- Job: tie a corner of a drone's liquid tank to one of its four upright legs.
- Datum: the leg's axis; heights from the brass flange of the tank's insert.
- Leg: smooth aluminium tube, 16 mm, not to be drilled here. Its height in the joint is set at assembly.
- Tank: an M4 insert 37.6 mm from the leg's axis, with a 10 mm flange at height 0. The plastic lies 1 mm lower, and the tank's side wall stands 21.6 mm from the leg's axis. The insert may sit 1 mm off either way.
- On top, at height 4, lies a rail's foot or a washer.
- The four corners are mirror images of each other.
- Load in a hard landing: 40 N down and 140 N level, along the machine's diagonal.
- Chemicals and rinse water. 800 a year.

The leg may not be drilled, so the hanger grips it. A sleeve 21 mm across and 18 mm high, bored 16.1 mm, is slit 1.5 mm wide and drawn together by two M3 screws, 9 mm apart. It can be set to any height.

A pad 4 mm thick and 26 mm wide lies on the insert's flange. Beside the tank the arm is 10 mm high. It steps down to the pad 20 mm from the leg's axis, 1.6 mm before the tank's wall. At the step, 40 N × 17.6 mm / 69 mm³ gives 10 MPa; the level load bends the 12 mm wide arm about as much.

The M4 hole is a slot with 2 mm of travel. With the hanger's swing round the leg, it finds an insert that is off in any direction.

The piece is the same above and below, so turning it over serves the mirrored corners. It is milled from 6061.

CAD program (FreeCAD, mm):

```python
"""Tank hanger. It is the same above and below, so one piece serves left and right.

The origin is on the leg's axis at the pad's middle, so the insert's flange, height 0 in the brief, lies at z = -2.
"""

import math
import FreeCAD as App
import Part
from FreeCAD import Vector

GLUE = 0.1  # the leg's play in the sleeve, on the diameter, before the screws are drawn up; nothing is bonded here
CLEAR = {2.5: 2.8, 3: 3.4, 4: 4.5}  # clearance holes
POCKET_CORNER = 2.2
SLIT_W = 1.5
LEG_R = 155
LEG_D = 16
LEG_XY = LEG_R / math.sqrt(2)
TANK_FLOAT = 2
HANGER_X, HANGER_SLEEVE_D, HANGER_H = 72, 21, 18
HANGER_ARM_L, HANGER_ARM_W, HANGER_ARM_H, HANGER_STEP = 15, 12, 10, 20  # the arm steps down to the pad beside the tank
PAD_L, PAD_W, PAD_T, PAD_CORNER = 34, 26, 4, 3  # the hanger's pad on the tank
HANGER_EAR, HANGER_EAR_W, HANGER_SCREW_Y, HANGER_SCREW_PITCH = 17.5, 10, 14, 9


def corner_arc(start, end, centre):
    """The short arc from start to end about centre."""
    middle = (start + end) * 0.5 - centre
    middle.normalize()
    return Part.Arc(start, centre + middle * (start - centre).Length, end).toShape()


def prism(edges, height):
    """A closed outline extruded to both sides of z = 0."""
    face = Part.Face(Part.Wire(edges))
    face.translate(Vector(0, 0, -height / 2))
    return face.extrude(Vector(0, 0, height))


def upright_edges(shape, x, y):
    """The vertical edges at x and at y to either side."""
    return [
        e for e in shape.Edges
        if abs(e.CenterOfMass.x - x) < 0.01
        and abs(abs(e.CenterOfMass.y) - y) < 0.01
        and abs(e.CenterOfMass.z) < 0.01
    ]


HANGER_REACH = LEG_XY - HANGER_X
HANGER_SCREWS = [(0, HANGER_SCREW_Y, side * HANGER_SCREW_PITCH / 2) for side in (-1, 1)]


def hanger_sleeve():
    """Sleeve and ears, with the leg's bore and the slit."""
    r = HANGER_SLEEVE_D / 2
    bore = (LEG_D + GLUE) / 2
    ear = HANGER_EAR_W / 2
    slit = SLIT_W / 2
    slit_y = math.sqrt(bore**2 - slit**2)
    corner_x = ear + POCKET_CORNER
    corner_y = math.sqrt((r + POCKET_CORNER)**2 - corner_x**2)
    k = r / (r + POCKET_CORNER)

    right = Part.makePolygon([
        Vector(slit, slit_y, 0),
        Vector(slit, HANGER_EAR, 0),
        Vector(ear, HANGER_EAR, 0),
        Vector(ear, corner_y, 0),
    ])
    left = Part.makePolygon([
        Vector(-ear, corner_y, 0),
        Vector(-ear, HANGER_EAR, 0),
        Vector(-slit, HANGER_EAR, 0),
        Vector(-slit, slit_y, 0),
    ])
    start = Vector(corner_x * k, corner_y * k, 0)
    end = Vector(-corner_x * k, corner_y * k, 0)
    edges = right.Edges
    edges.append(corner_arc(Vector(ear, corner_y, 0), start, Vector(corner_x, corner_y, 0)))
    edges.append(Part.Arc(start, Vector(0, -r, 0), end).toShape())
    edges.append(corner_arc(end, Vector(-ear, corner_y, 0), Vector(-corner_x, corner_y, 0)))
    edges += left.Edges
    edges.append(Part.Arc(Vector(-slit, slit_y, 0), Vector(0, -bore, 0), Vector(slit, slit_y, 0)).toShape())
    return prism(edges, HANGER_H)


def hanger_arm():
    """Arm and pad, from the sleeve's outside."""
    r = HANGER_SLEEVE_D / 2
    w = HANGER_ARM_W / 2
    corner_y = w + POCKET_CORNER
    corner_x = math.sqrt((r + POCKET_CORNER)**2 - corner_y**2)
    k = r / (r + POCKET_CORNER)
    end_x = HANGER_ARM_L + PAD_L

    sides = Part.makePolygon([
        Vector(corner_x, w, 0),
        Vector(HANGER_ARM_L, w, 0),
        Vector(HANGER_ARM_L, PAD_W / 2, 0),
        Vector(end_x, PAD_W / 2, 0),
        Vector(end_x, -PAD_W / 2, 0),
        Vector(HANGER_ARM_L, -PAD_W / 2, 0),
        Vector(HANGER_ARM_L, -w, 0),
        Vector(corner_x, -w, 0),
    ])
    upper = Vector(corner_x * k, corner_y * k, 0)
    lower = Vector(corner_x * k, -corner_y * k, 0)
    edges = [corner_arc(upper, Vector(corner_x, w, 0), Vector(corner_x, corner_y, 0))]
    edges += sides.Edges
    edges.append(corner_arc(Vector(corner_x, -w, 0), lower, Vector(corner_x, -corner_y, 0)))
    edges.append(Part.Arc(lower, Vector(r, 0, 0), upper).toShape())
    arm = prism(edges, HANGER_ARM_H)

    arm = arm.makeFillet(POCKET_CORNER, upright_edges(arm, HANGER_ARM_L, w))
    pad_corners = upright_edges(arm, HANGER_ARM_L, PAD_W / 2) + upright_edges(arm, end_x, PAD_W / 2)
    return arm.makeFillet(PAD_CORNER, pad_corners)


def hanger_slot():
    """With the hanger's swing on its leg, it finds the tank's insert."""
    r = CLEAR[4] / 2
    x1 = HANGER_REACH - TANK_FLOAT / 2
    x2 = HANGER_REACH + TANK_FLOAT / 2
    return prism([
        Part.LineSegment(Vector(x1, -r, 0), Vector(x2, -r, 0)).toShape(),
        Part.Arc(Vector(x2, -r, 0), Vector(x2 + r, 0, 0), Vector(x2, r, 0)).toShape(),
        Part.LineSegment(Vector(x2, r, 0), Vector(x1, r, 0)).toShape(),
        Part.Arc(Vector(x1, r, 0), Vector(x1 - r, 0, 0), Vector(x1, -r, 0)).toShape(),
    ], HANGER_H)


arm = hanger_arm()
for side in (-1, 1):  # the pad
    z = side * (PAD_T + HANGER_ARM_H) / 2 - HANGER_ARM_H / 2
    arm = arm.cut(Part.makeBox(PAD_L, PAD_W, HANGER_ARM_H, Vector(HANGER_STEP, -PAD_W / 2, z)))
arm = arm.cut(hanger_slot())

hanger = hanger_sleeve().fuse(arm).removeSplitter()
for p in HANGER_SCREWS:  # pinch screws
    hanger = hanger.cut(Part.makeCylinder(1.5, HANGER_EAR_W / 2, Vector(*p), Vector(1, 0, 0)))
    hanger = hanger.cut(Part.makeCylinder(CLEAR[3] / 2, HANGER_EAR_W / 2, Vector(*p), Vector(-1, 0, 0)))

result = hanger
Part.show(result)
```
